This closes the encoder end of a servo motor to IP65 and lets one lead out. Datum: the metal bracket's rear face and the axis; y points to the outlet and, seen from behind, x to the right; angles from x.

- Bracket outline to continue: 80 mm square with 13.5 mm corner channels, and a 37 mm strip at y 41.2. Four M3 threads, 5 mm deep, on an 81 mm circle from 58.5°. Four M4 heads, 7 mm across, stand 3 mm up on an 83 mm circle from 31.5°.
- Inside: a steel cup 55.2 mm across and 20 mm high, its ears reaching x ±36; five cores loop round it at a radius of 31 mm.
- Seal: a rubber bead 1.5 × 2.4 mm, to be squeezed by 0.6 mm.
- Outlet at 10.4 mm: a rubber grommet, 14.8 mm across when free, and a 9.4 mm ferrule that passes inward. A hood sloped at 25° presses on it, with two 2.2 mm tapping screws at x ±10, 5.8 mm; its underside lies at y 47.1 there.
- Length at most 40 mm; about 100 °C; 60,000 a year.

A thin box with bosses and a neck suits injection moulding. PBT with 30% glass, grade V0, holds tapping screws and stands the heat.

Most walls are 2 to 2.6 mm thick. The cover is 24 mm long with the raised panel of 0.8 mm in its back, which leaves 2 mm over the cup. A rebate 1.7 mm wide and 1.8 mm high runs round the room. The rim seats on metal beside it, so the bead is always squeezed by 0.6 mm.

The M3 screws stand in wells outside the seal, on 3.5 mm of plastic. Reliefs 5.2 mm high clear the M4 heads, and the lobes behind them are cored to even out the walls.

On top, a neck bored to 14 mm squeezes the grommet. Its floor has a 10.8 mm hole, which lets the ferrule through and still carries the rubber. Two bosses beside it are cut off at 25°, so the hood lands on them squarely. One slide forms this outlet. The 1.7 mm pilot holes are square to the slope and would need another, so they are drilled in a jig.

The model, in build123d:

```python
"""Encoder cover."""

import math
from functools import cache
from build123d import *

FRAME = 80
PLATE = 8
ENCODER_AT = 104
LENGTH = 127.2
LAND, LAND_R, CHANNEL_R = 53, 4.5, 7  # four lands, with corner channels for the bolts between them
DECK_Y, DECK_W, DECK_FOOT = 41.2, 37, 42  # the raised strip that carries the outlet
TIE_CIRCLE, TIE_ANGLE = 83, 31.5  # the bracket's M4 screws
COVER_CIRCLE = 81
COVER_ANGLE = 58.5
LEAD_IN = 0.5
DRAFT = 1
CLEAR = {2.5: 2.9, 3: 3.4, 4: 4.5}
REBATE_W = 1.7
REBATE_H = 1.8
WALL, COVER_R, RELIEF_H, RELIEF_R = 2, 1.5, 5.2, 4.3
PANEL_D, PANEL_H = 54, 0.8  # the raised middle of its back
COVER_SEAT, COVER_WELL = 3.5, 6.1
OUTLET_RIDGE = 10.3
OUTLET_TOP = 52.5
OUTLET_SLOPE = 25
OUTLET_FALL = 30
OUTLET_T = 3
OUTLET_SCREW_AT = 5.8
OUTLET_SCREW_X = 10
NECK_AT, NECK_D, NECK_HOLE, NECK_TOP = 10.4, 14, 10.8, 44.5  # the grommet's seat
PILOT_HOLE, PILOT_DEPTH = 1.7, 7.5
COVER_L = LENGTH - ENCODER_AT
ON_FACE = (Align.CENTER, Align.CENTER, Align.MIN)
UNDER_FACE = (Align.CENTER, Align.CENTER, Align.MAX)


def tan(angle):
    return math.tan(math.radians(angle))


def polar(radius, angle):
    return radius * math.cos(math.radians(angle)), radius * math.sin(math.radians(angle))


def spaced(circle, count, first):
    return [polar(circle / 2, first + k * 360 / count) for k in range(count)]


def turned(corners, *angles):
    """The corners (x, y, radius), turned about the origin by each angle in turn."""
    return [(*tuple(Vector(x, y).rotate(Axis.Z, a))[:2], *r) for a in angles for x, y, *r in corners]


def level(y, z=0, x=0):
    """The plane that faces the outlet's way at height y; its own y runs toward the bracket."""
    return Plane((x, y, z), x_dir=(1, 0, 0), z_dir=(0, 1, 0))


def outline(corners, plane=Plane.XY):
    """A polygon of corners (x, y) or (x, y, radius)."""
    with BuildSketch(plane) as flat:
        with BuildLine():
            Polyline(*[c[:2] for c in corners], close=True)
        make_face()
        for x, y, radius in (c for c in corners if len(c) == 3):
            fillet(flat.vertices().sort_by_distance((x, y, 0))[0], radius)
    return flat.sketch


def revolved(corners):
    """A body about z from its half section (radius, z)."""
    with BuildPart() as body:
        revolve(outline(corners, Plane.XZ), Axis.Z)
    return body.part


def drilled(d, depth):
    """A blind hole toward -z, with the drill's point."""
    return revolved([(0, 0), (d / 2, 0), (d / 2, -depth), (0, -depth - d / 2 / tan(59))])


TIES = spaced(TIE_CIRCLE, 4, TIE_ANGLE)
COVER_SCREWS = spaced(COVER_CIRCLE, 4, COVER_ANGLE)
CHANNEL = [(FRAME / 2, LAND / 2, LAND_R), (LAND / 2, LAND / 2, CHANNEL_R), (LAND / 2, FRAME / 2, LAND_R)]
DECK = [(DECK_FOOT / 2, FRAME / 2), (DECK_W / 2, DECK_Y), (-DECK_W / 2, DECK_Y), (-DECK_FOOT / 2, FRAME / 2)]
BODY = CHANNEL + DECK + turned(CHANNEL, 90, 180, 270)
ROOM_CORNER = [(37.4, 14.7, 2), (28.3, 14.7, 5.5), (28.3, 24.5, 2), (24.5, 28.3, 2), (14.7, 28.3, 5.5), (14.7, 37.4, 2)]
COVER_TOP = DECK_Y - NECK_AT * tan(DRAFT)


def roof(z):
    """Height of the hood's outside, z behind the cover's rim."""
    return OUTLET_TOP - abs(z - OUTLET_RIDGE) * tan(OUTLET_SLOPE if z < OUTLET_RIDGE else OUTLET_FALL)


def slope(z, x=0):
    """The plane of the hood's sloped underside, with its origin z behind the cover's rim."""
    up, forward = polar(1, OUTLET_SLOPE)
    return Plane((x, roof(z) - OUTLET_T / up, z), x_dir=(1, 0, 0), z_dir=(0, up, -forward))


def reliefs():
    """Room for the heads of the bracket's screws."""
    with BuildSketch() as plan:
        with PolarLocations(0, 4), Locations((TIES[0][0] - RELIEF_R, TIES[0][1] - RELIEF_R)):
            RectangleRounded(4 * RELIEF_R, 4 * RELIEF_R, RELIEF_R, align=(Align.MIN, Align.MIN))
    return plan.sketch


@cache
def cover_skin():
    with BuildPart() as skin:
        extrude(outline(BODY), amount=COVER_L)
        draft(skin.faces().sort_by(Axis.Z)[1:-1], Plane.XY, DRAFT)
        fillet(skin.faces().sort_by(Axis.Z)[-1].edges(), COVER_R)
        with Locations((0, 0, COVER_L)):
            Cone(PANEL_D / 2, PANEL_D / 2 - 2 * PANEL_H, PANEL_H, align=ON_FACE)
    return skin.part


def cover_plan(grow=0):
    with BuildSketch() as plan:
        add(outline(turned(ROOM_CORNER, 0, 90, 180, 270)))
        if grow:
            offset(amount=grow)
    return plan.sketch


def cover_room():
    with BuildPart() as room:
        extrude(cover_plan(), amount=COVER_L - WALL)
        draft(room.faces().sort_by(Axis.Z)[1:-1], Plane.XY, DRAFT)
        fillet(room.faces().sort_by(Axis.Z)[-1].edges(), 0.7)
        with Locations((0, 0, COVER_L - WALL)):
            Cone(PANEL_D / 2 - LEAD_IN, PANEL_D / 2 - LEAD_IN - 2 * PANEL_H, PANEL_H, align=ON_FACE)
        extrude(cover_plan(REBATE_W), amount=REBATE_H)
    return room.part


def outlet_seat():
    """The neck that holds the grommet, between two screw bosses"""
    with BuildPart() as seat:
        with BuildSketch(level(FRAME / 2 - 1, OUTLET_SCREW_AT + 1)):
            with Locations((-OUTLET_SCREW_X, 0), (OUTLET_SCREW_X, 0)):
                SlotOverall(8, 5, rotation=90)
        extrude(amount=OUTLET_TOP - FRAME / 2, taper=DRAFT)
        split(bisect_by=slope(OUTLET_SCREW_AT), keep=Keep.BOTTOM)
        with Locations(level(FRAME / 2 - 1, NECK_AT)):
            Cone(NECK_D / 2 + 1.7, NECK_D / 2 + 1.5, NECK_TOP - FRAME / 2 + 1, align=ON_FACE)
    return seat.part


def neck_bore():
    with BuildPart() as bore:
        with Locations(level(COVER_TOP - 0.5, NECK_AT)):
            Cone(NECK_D / 2, NECK_D / 2 + 0.2, PLATE, align=ON_FACE)
            Cone(NECK_HOLE / 2, NECK_HOLE / 2 + 0.1, 2 * WALL, align=UNDER_FACE)
    return bore.part


@cache
def cover_moulding():
    with BuildPart() as cover:
        add(cover_skin())
        add(outlet_seat())
        add(cover_room(), mode=Mode.SUBTRACT)
        add(neck_bore(), mode=Mode.SUBTRACT)
        extrude(reliefs(), amount=RELIEF_H, taper=DRAFT, mode=Mode.SUBTRACT)
        with Locations(*spaced(COVER_CIRCLE, 4, TIE_ANGLE)):  # cores the lobes behind the reliefs
            Cone(2.9, 2.6, COVER_L - WALL, align=ON_FACE, mode=Mode.SUBTRACT)
        with Locations(*COVER_SCREWS), Locations((0, 0, COVER_SEAT)):
            Cone(COVER_WELL / 2, COVER_WELL / 2 + 0.2, COVER_L - COVER_SEAT, align=ON_FACE, mode=Mode.SUBTRACT)
            Cone(CLEAR[3] / 2, CLEAR[3] / 2 + 0.1, COVER_SEAT, align=UNDER_FACE, mode=Mode.SUBTRACT)
    return cover.part


OUTLET_SCREWS = [slope(OUTLET_SCREW_AT, side * OUTLET_SCREW_X) for side in (-1, 1)]

with BuildPart() as cover:
    add(cover_moulding())
    with Locations(*OUTLET_SCREWS):
        add(drilled(PILOT_HOLE, PILOT_DEPTH), mode=Mode.SUBTRACT)

result = cover.part
```
